An instrument lead 4 mm thick leaves the wet well of a survey boat through an M12 x 1.5 cable gland, and this part gives the gland a sealed seat on the well's round wall. The wall is an ABS tube, 186 mm outside and 3 thick, with a 20 mm radial hole; the gland has 8 mm of thread and seals on a flat washer 18 across and 1.5 thick, and the part may stand up to 15 mm outside the tube and 3 mm into its bore. It sees splashes, the gland's tightening and a 50 N tug on the lead; 150 are made a year.

A flat washer can't seal on a tube of 186, and a 3 mm wall holds only two turns of M12 x 1.5. The boss cures both. It is turned from ABS rod, so that it bonds to the tube with the same glue as the rest of the well.

Its head is 25 across and 6 high, wider than the 18 mm washer all round. A spigot of 19.9 centres it in the 20 hole and goes 4 deep, which makes the thread 10 long, more than the gland's 8. The spigot's end stands 1 mm into the bore at most.

The flat back leaves a gap of 0.8 mm to the curved tube at two edges, which the glue fills. The ring under the head has 177 mm², so a 50 N tug gives about 0.3 MPa. A small chamfer leads the spigot in.

The model, in CadQuery:

```python
"""Gland boss."""

import cadquery as cq

BOSS_D, BOSS_H, BOSS_HOLE, BOSS_SPIGOT = 25, 6, 20, 4  # a flat seat for the gland

SPIGOT_R = (BOSS_HOLE - 0.1) / 2

result = (
    cq.Workplane("XY")
    .circle(SPIGOT_R)
    .extrude(-BOSS_SPIGOT)
    .faces("<Z")
    .chamfer(0.5)
    .union(cq.Workplane("XY").circle(BOSS_D / 2).extrude(BOSS_H))
    .cut(cq.Workplane("XY", origin=(0, 0, -BOSS_SPIGOT)).circle(6).extrude(BOSS_SPIGOT + BOSS_H))  # M12 x 1.5
)
```
